A drone's spray tank stands on the edges of an opening in a metal deck. Each side needs a seat that cushions it and keeps it from hopping out, yet lets go when it is lifted by hand.

Datum: top corner of the deck's edge; u outward over the deck, v up.

- The deck is 2.5 mm thick and free underneath for at least 15 mm from the edge.
- The tank's belly is 8.8 mm above the deck at u = 0, rising outward at 1.5°.
- Its neck passes down at u = -6, and meets the belly in a 7 mm radius, which the seat must clear. A round groove runs along it: 10 mm radius, 2.5 mm deep, centred at v = -14.5, 74 mm long.
- A hard landing with a full tank loads each seat with 213 N.
- Water, crop chemicals, sun.
- Two per aircraft, 800 a year.

Cushion, hook and catch can all lie in one cross-section, so this is an extruded EPDM profile, cut to 72 mm to fit the groove. EPDM stands weather and water-based spray.

The pad reaches 22 mm over the deck, and its top follows the belly's 1.5° slope. It bears fully over about 20 mm: 213 N / (72 × 20 mm²) = 0.15 MPa, gentle for rubber.

At the edge the profile wraps round the deck and hooks 8 mm under it, which locates it and backs up the glue.

From there a lip, 3.5 mm thick, hangs down beside the neck with a bead along it. The bead's tip reaches 0.4 mm past the groove's floor, so it stays pressed in and the tank doesn't rattle. As the tank slides in or out, the neck pushes the bead back by 2.9 mm, into the free space behind the lip.

The model, in CadQuery:

```python
"""Tank seat. A rubber profile on the deck's edge: the tank stands on it, and its hanging lip springs into the groove in the tank's neck.

Drawn in the aircraft's y and z, with x along the deck's edge from the seat's own middle, which stands at x = 6 in the aircraft. The datum, the edge's top corner, lies at y = 106, z = 477.5; u runs along +y and v along +z.
"""

import math
import cadquery as cq

ARM_Z = 450
ROOT_HEIGHT = 50
DECK_T = 2.5
DECK_CEILING = ARM_Z + ROOT_HEIGHT / 2
DECK_TOP = DECK_CEILING + DECK_T
TANK_DRAFT = 1.5
BELLY_Z = DECK_TOP + 6
NECK_Y = 100
DETENT_Z = 463
DETENT_DEPTH = 2.5
SEAT_LENGTH = 72
SEAT_PRELOAD = 0.4
SEAT_LIP = 3.5
SEAT_FACE, SEAT_BEAD = NECK_Y + 2.5, NECK_Y - DETENT_DEPTH - SEAT_PRELOAD
SEAT_SECTION = [
    (SEAT_FACE, DETENT_Z + 4),
    (SEAT_BEAD, DETENT_Z + 0.7),
    (SEAT_BEAD, DETENT_Z - 0.7),
    (SEAT_FACE, DETENT_Z - 4),
    (SEAT_FACE + SEAT_LIP, DETENT_Z - 4),
    (SEAT_FACE + SEAT_LIP, DECK_CEILING - 3),
    (114, DECK_CEILING - 3),
    (114, DECK_CEILING),
    (106, DECK_CEILING),
    (106, DECK_TOP),
    (128, DECK_TOP),
    *[(y, BELLY_Z + y * math.tan(math.radians(TANK_DRAFT))) for y in (128, NECK_Y + 8)],
    (SEAT_FACE, DECK_TOP + 3),
]

seat = cq.Workplane("YZ").polyline(SEAT_SECTION).close().extrude(SEAT_LENGTH / 2, both=True)

result = seat
```
